Along the flank of a floor robot the plastic side cover hangs down as a thin skirt, and this part stops a foot from pushing it in. It spans two upright steel stays, 3 mm thick, whose facing sides are 191 mm apart; from the stays' lower outer corner, their outer edge runs 19 mm straight up, their foot reaches 12 mm inward, and the cover's inner face lies 2 mm outward. Nothing may hang lower than the stays. Allow for a push of 150 N at mid-span, indoors; 2,400 a year are wanted.

A strip between the stays, flush with their outer edges, meets the skirt after 2 mm, before the plastic has bent far. I make it a plain rectangle, 191 x 16 x 3 mm, laser-cut from S355 and welded to the stays at both ends. There is nothing to bend or drill.

The push acts across the thin direction. The thin stays hardly keep its ends from turning, so 150 N at mid-span gives 150 x 191 / 4 = 7.2 N m. The section has 16 x 3² / 6 = 24 mm³, so the stress is 298 MPa against a yield of 355, and the strip gives about 3 mm. Mild steel at 235 would stay bent.

Its 16 mm of height fits within the 19 mm of straight edge on the stays, so the whole end has a flat place to be welded. The lower edge lies level with the stays and costs no ground clearance.

CAD program (build123d, mm):

```python
"""Sill, drawn lying flat: x runs along the flank, y up and z outward. The origin is the middle of its inner face."""

from build123d import *

ADD = Mode.ADD
TOP = Plane.XY
STAY_YS = (89, 283)
STAY_T = 3
SILL_Z = (33, 49)


def pad(w, h, start, end, spots=((0, 0),), plane=TOP, r=0, mode=ADD, taper=0):
    with BuildSketch(plane.offset(start)) as sketch:
        with Locations(*spots):
            RectangleRounded(w, h, r) if r else Rectangle(w, h)
    extrude(sketch.sketch, end - start, taper=taper, mode=mode)


with BuildPart() as sill:
    pad(STAY_YS[1] - STAY_YS[0] - STAY_T, SILL_Z[1] - SILL_Z[0], 0, STAY_T)

result = sill.part
```
